The top panel of a robot car's box carries the electronics and the deck above. 3,000 a year, indoors.

Datum: centre, x left, y rearward.
- Side rails: outer faces x = ±54, M3 threads at (±47, ±40). Their flanges lie under this panel and reach in to x = ±40, with notches of 3.2 mm radius for the heads of the deck posts' screws. End plates stop at y = ±64.5.
- Deck posts, M3 from below: (±40, ±60), up to 17 N on any one when the car is lifted by a corner of the deck.
- Controller spacers, M3 from below: (-24.1, 22.5), (24.1, 21.3), (-19.1, -29.5), (8.9, -29.5).
- Other controllers, M3: (-35, -39), (-39.5, -20), (-14.5, -20), (30, 30), (21, 13), (-39.5, 34).
- Nose plate: screwed down from above at (±26, -55), removable, M3. Each screw pulls up with 21 N, or one alone with up to 41.
- Leads rise near (0, ±41). Plugs up to 9.9 x 5.7 mm must pass, and rubber trim on the long edges takes 0.7 mm a side.

Everything here is flat, so a laser cuts it whole from 1.5 mm 5052-H32, 108 x 128 mm, leaving 0.5 mm to each end plate. It is deburred and powder coated.

The nose screws need threads that last, and 1.5 mm of sheet holds three turns of M3. Two 4.2 mm holes, masked for the coat, take clinch nuts from below. All other fixings pass through 3.4 mm holes, and the six spare ones are 3.2. Under two of the spares, (-39.5, -20) and (-39.5, 34), a plain flange on the right rail would foul an M3 screw by 1 mm and its 5.6 mm head by 2.3. So the rail's designer is asked for a notch of 3.2 mm radius around each, like those under the deck posts; without them these two holes can't be used. The notch at y = 34 leaves 6.4 mm to the middle of the nearest M3 clinch nut, which needs 4.8. Both rails are the same part, turned round, so the left one gets the notches too, where they do no harm.

The two wire slots are 45 x 12 mm. With trim on both long edges 10.6 mm stays open, so the 9.9 mm plug passes either way round.

The front slot leaves a strip 17 mm wide at the edge, and the nose screws pull on it. If it alone carried them to the rails, 41 N x 21 mm on the 12.8 mm left beside a nut hole would give 180 MPa if the near rail took it all, over the 160 MPa that 5052-H32 is sure to bear before it yields. With the far rail's share it is 73/94 of that, 140 MPa, which is under by little, so that is to be tested. A deck post's 17 N asks less.

The part in OpenSCAD (millimetres):

```openscad
// Lid.

$fn = 96;

SHEET = 1.5;
M3_CLEAR = 3.4;
CLINCH_HOLE = 4.2;
SPARE_HOLE = 3.2;
BOX_W = 108;
LID_L = 128;
BOX_SCREW_X = 47;
LID_SCREW_Y = 40;
LID_SLOT_Y = 41;
LID_SLOT = [45, 12];
LID_SPARES = [[-35, -39], [-39.5, -20], [-14.5, -20], [30, 30], [21, 13], [-39.5, 34]];  // for other controllers
PANEL_R = 1;
NOSE_SCREW_X = 26;
NOSE_SCREW_Y = -55;
POST_X = 40;
POST_Y = 60;
UNO_Y = 36.5;
UNO_W = 53.34;
UNO_HOLES = [[13.97, 2.54], [15.24, 50.8], [66.04, 7.62], [66.04, 35.56]];
SIDES = [1, -1];

function corners(x, y) = [for (sx = SIDES, sy = SIDES) [sx * x, sy * y]];

function on_uno(x, y) = [y - UNO_W / 2, UNO_Y - x];

BOARD_SCREWS = [for (hole = UNO_HOLES) on_uno(hole[0], hole[1])];
NOSE_SCREWS = [for (side = SIDES) [side * NOSE_SCREW_X, NOSE_SCREW_Y]];
STANDOFFS = concat(BOARD_SCREWS, corners(POST_X, POST_Y));

module rounded_rectangle(w, l, r) {
    offset(r = r)
        square([w - 2 * r, l - 2 * r], center = true);
}

module slot(size) {
    hull()
        for (side = SIDES)
            translate([side * (size[0] - size[1]) / 2, 0])
                circle(d = size[1]);
}

module holes(places, d) {
    for (place = places)
        translate(place)
            circle(d = d);
}

module lid() {
    linear_extrude(height = SHEET)
        difference() {
            rounded_rectangle(BOX_W, LID_L, PANEL_R);
            for (side = SIDES)
                translate([0, side * LID_SLOT_Y])
                    slot(LID_SLOT);
            holes(LID_SPARES, SPARE_HOLE);
            holes(concat(STANDOFFS, corners(BOX_SCREW_X, LID_SCREW_Y)), M3_CLEAR);
            holes(NOSE_SCREWS, CLINCH_HOLE);
        }
}

lid();
```
